- One half of the bar from which two small telescopes hang. Each telescope slides along its half and is clamped there.
- Datum: middle of the bar, on its axis; x outward.
- Inner end: shaft 3.95 mm, ending at x = 15.2, with a 2 mm cross pin at 13, front to back. A hub mouth of 10.1 mm ends at 10.5; a friction washer's face is at 9.4.
- Telescope post, below: an upright key 10.8 long, 4.0 wide and 4.3 high, and two 90° V grooves along x, 2.95 before and behind the axis, 1.3 wide at the top. An M3 thumbscrew with a 9 mm washer clamps from above.
- Thumbscrew travel: x = 23 to 40 at least.
- A push-on sterile grip, still to be designed, goes on the outer end; nothing beyond x = 60.
- 20 N upward at the outer end; damp, disinfectant.
- 8,000 a year, both sides together.

One shape can serve both sides if it is symmetrical front to back, so one tool makes all 8,000. I mould it flat in PBT-GF30, which holds its size in damp air. A side core forms the socket, which is then reamed to 4.0 mm, and the pin hole is drilled.

The slot runs from 17.4 to 45.8 mm, which gives the 10.8 mm key 17.6 mm of travel. It is 4.2 mm wide, so the key slides freely. Two ridges under the arm, 0.55 mm high with 45° flanks, seat on the flanks of the post's grooves and take out the play when clamped.

The section is 8.4 × 4.6 mm. At the slot's inner end, 20 N at 49.8 mm bends two rails of 2.1 mm: about 618 / 14.5 = 43 MPa, before the peak at the corners. Those have a 1.5 mm radius.

A 9.8 mm flange runs in the hub's mouth. The outer tab is a wedge with barbed sides, ending at 53.8 mm. Ticks every 2 mm on the ridges show the setting.

The part in CadQuery (millimetres):

```python
"""Arm. One moulding serves both sides."""

import math

import cadquery as cq

DRAFT, EDGE = 0.5, 0.4  # on mouldings: the least draft, and the radius of edges
PUPILS = 64
BREAK = 0.15  # broken edges of metal
POST_W = 8.4
ARM_W, ARM_T, ARM_END, SLOT_FROM, SLOT_TO, SLOT_W, SLOT_R = 8.4, 4.6, 48, 17.4, 45.8, 4.2, 1.5
ARM_FLANGE_D, ARM_FLANGE_TO, BULGE_D, BULGE_TO = 9.8, 11.2, 6.8, 15.6
TAB_W, TAB_NECK_W, TAB_BARB_AT, TAB_END, TAB_T, TAB_END_T = 6.2, 5.2, 49.8, 53.8, 2.7, 1.8
PIN_D = 2
PIN_AT = 13
TICKS, TICK_STEP, TICK_W, TICK_L, TICK_DEPTH = 9, 2, 0.4, 1.1, 0.15  # pupil scale
VEE_Y = 2.95
VEE_W = 1.5
VEE_H = 0.55
VEE_TO = 47.5
HUB_L = 21
HUB_MOUTH_L = 1.6
SPIGOT_D = 4
CORE_L = 30.4
THRUST_T = 0.5
HUB_FLOOR = HUB_L / 2 - HUB_MOUTH_L
ARM_ROOT = HUB_FLOOR + THRUST_T
SOCKET_DRILL, SOCKET_TO = 3.8, CORE_L / 2 + BREAK  # the arm's socket is drilled and reamed
SOCKET_DRILLED = SOCKET_TO + 0.5


def vees(length, height):
    """Two V ridges along x, under z = 0."""
    tip = VEE_W / 2 - height
    return (
        cq.Workplane("YZ")
        .polyline([(VEE_Y - VEE_W / 2, 0), (VEE_Y - tip, -height), (VEE_Y + tip, -height), (VEE_Y + VEE_W / 2, 0)])
        .close()
        .extrude(length / 2, both=True)
        .mirror("XZ", union=True)
    )


def lever_tab():
    """A wedge, barbed at its sides, for a push-on sterile lever."""
    root = ARM_END - 1
    length = TAB_END - root
    wedge = (
        cq.Workplane("XZ")
        .polyline([(root, -TAB_T / 2), (TAB_END, -TAB_END_T / 2), (TAB_END, TAB_END_T / 2), (root, TAB_T / 2)])
        .close()
        .extrude(TAB_W, both=True)
    )
    flare = 2 * TAB_T * math.tan(math.radians(DRAFT))
    neck = (
        cq.Workplane("XY", origin=(TAB_BARB_AT - length / 2, (TAB_NECK_W + 1) / 2, 0))
        .rect(length, 1)
        .workplane(offset=TAB_T)
        .rect(length + flare, 1 + flare)
        .loft(ruled=True)
        .mirror("XZ", union=True)
    )
    # the upper half, then its mirror image
    return (
        cq.Workplane("XY", origin=(root + length / 2, 0, 0))
        .rect(length, TAB_W)
        .extrude(TAB_T, taper=DRAFT)
        .intersect(wedge)
        .edges("not <Z")
        .fillet(EDGE)
        .cut(neck)
        .mirror("XY", union=True)
    )


# the slot widens from the middle of the arm to its faces
slot_draft = ARM_T / 2 * math.tan(math.radians(DRAFT))
slot_middle = cq.Sketch().rect(SLOT_TO - SLOT_FROM, SLOT_W).vertices().fillet(SLOT_R)
slot_face = (
    cq.Sketch()
    .rect(SLOT_TO - SLOT_FROM + 2 * slot_draft, SLOT_W + 2 * slot_draft)
    .vertices()
    .fillet(SLOT_R + slot_draft)
)
slot = (
    cq.Workplane("XY", origin=((SLOT_FROM + SLOT_TO) / 2, 0, 0))
    .placeSketch(slot_middle, slot_face.moved(cq.Location(cq.Vector(0, 0, ARM_T / 2))))
    .loft(ruled=True)
)

arm = (
    cq.Workplane("XY", origin=((ARM_FLANGE_TO - 1 + ARM_END) / 2, 0, 0))
    .rect(ARM_END - ARM_FLANGE_TO + 1, ARM_W)
    .extrude(ARM_T / 2, taper=DRAFT)
    .faces(">Z")
    .edges()
    .fillet(EDGE)
    .cut(slot)
    .mirror("XY", union=True)
)

bulge = (
    cq.Workplane("XY")
    .polyline([
        (ARM_ROOT, 0), (BULGE_TO + 1, 0), (BULGE_TO + 1, ARM_T / 2 - EDGE), (BULGE_TO, ARM_T / 2 - EDGE),
        (BULGE_TO - EDGE, BULGE_D / 2), (ARM_FLANGE_TO + EDGE, BULGE_D / 2), (ARM_FLANGE_TO, ARM_FLANGE_D / 2),
        (ARM_ROOT, ARM_FLANGE_D / 2),
    ])
    .close()
    .revolve(360, (0, 0, 0), (1, 0, 0))
)
ridges = vees(VEE_TO - BULGE_TO, VEE_H).translate(((BULGE_TO + VEE_TO) / 2, 0, -ARM_T / 2))
arm = arm.union(bulge).union(lever_tab()).union(ridges)

# read against the outer edge of the post
ticks = (
    cq.Workplane("XY", origin=((PUPILS + POST_W) / 2, 0, -ARM_T / 2 - VEE_H))
    .rarray(TICK_STEP, 2 * VEE_Y, TICKS, 2)
    .rect(TICK_W, TICK_L)
    .extrude(TICK_DEPTH)
)

socket = (
    cq.Workplane("XY")
    .polyline([
        (0, 0), (SOCKET_DRILLED + 0.3 * SOCKET_DRILL, 0), (SOCKET_DRILLED, SOCKET_DRILL / 2),
        (SOCKET_TO, SOCKET_DRILL / 2), (SOCKET_TO, SPIGOT_D / 2), (0, SPIGOT_D / 2),
    ])
    .close()
    .revolve(360, (0, 0, 0), (1, 0, 0))
)
pin_hole = cq.Workplane("XZ", origin=(PIN_AT, 0, 0)).circle(PIN_D / 2).extrude(ARM_FLANGE_D, both=True)

result = arm.cut(ticks).cut(socket).cut(pin_hole)
```
